12,000 a year are needed of a stop that keeps a folding bench's leg from opening too far. There are two on each bench, fixed to the underside of an 18 mm plywood seat board with foam behind it.

Datum: the line on the board where the open leg's outer face meets it. x runs outboard, z away from the board, y along the line from its middle.

- The leg's face leans 10° outboard and should lie flat on the stop.
- The leg turns about a pin at x = -16.9, z = -1. The stop must hold 22.8 N m about it.
- A cloth hem begins at x = 21.6 and at y = ±66.5; stay clear of it.
- Height at most 20 mm.
- Nothing may come through the board.
- Hands touch it when the bench is folded.

The stop is a strip of 15 mm beech plywood, 122 mm long and 18 mm wide at its base, which leaves 3.6 mm to the hem. Its inboard face is ripped at 10 degrees, so the leg lies flat on it. One long bevelled strip yields many pieces.

At this height the top edge bears 18 mm from the pin, so the thrust is 22.8 N m / 18 mm = 1,270 N. The base gives about 2,200 mm² for glue, or 0.6 MPa in shear. The thrust also tips the batten and peels the glue at the inboard edge, so two screws back it up.

Their 3.2 mm holes are 74 mm apart on the centre line of the top, countersunk to put the heads 0.2 mm below the surface. A 3 x 30 mm screw then goes 15.2 mm into the board and stops 2.8 mm short of the foam.

The top edges are eased by 1 mm for the hands, and the ends are slightly bowed.

CAD program (CadQuery, mm):

```python
"""Batten. The bevel that stops the leg faces -x.

The origin is the middle of the base, 9 mm outboard of the brief's datum line.
"""

from math import radians, tan
import cadquery as cq

PLY = 15  # beech plywood of legs and battens
EASE = 1  # round on their edges
SPLAY = 10  # lean of the open leg and bevel of the batten, so that the leg lies flat on it
LEAN = tan(radians(SPLAY))
BATTEN_L, BATTEN_W, BATTEN_BOW, BATTEN_CORNER, BATTEN_PITCH = 122, 18, 1.5, 2, 74
BATTEN_SCREW = (3, 30)
SUNK = 0.2  # screw heads below the wood
CLEARANCE_D = 3.2
BATTEN_HOLES = [(PLY * LEAN / 2, side * BATTEN_PITCH / 2) for side in (-1, 1)]

x, y = BATTEN_W / 2, BATTEN_L / 2 - BATTEN_BOW

bevel = (
    cq.Workplane("XZ")
    .polyline([(-x, 0), (-x + PLY * LEAN, PLY), (-2 * x, PLY), (-2 * x, 0)])
    .close()
    .extrude(BATTEN_L, both=True)
)

batten = (
    cq.Workplane("XY")
    .moveTo(-x, -y)
    .threePointArc((0, -BATTEN_L / 2), (x, -y))
    .lineTo(x, y)
    .threePointArc((0, BATTEN_L / 2), (-x, y))
    .close()
    .extrude(PLY)
    .edges("|Z")
    .fillet(BATTEN_CORNER)
    .cut(bevel)
    .faces(">Z")
    .edges()
    .fillet(EASE)
)

result = (
    batten.copyWorkplane(cq.Workplane("XY", origin=(0, 0, PLY - SUNK)))
    .pushPoints(BATTEN_HOLES)
    .circle(BATTEN_SCREW[0])
    .cutBlind(SUNK)
    .pushPoints(BATTEN_HOLES)
    .cskHole(CLEARANCE_D, 2 * BATTEN_SCREW[0], 90)
)
```
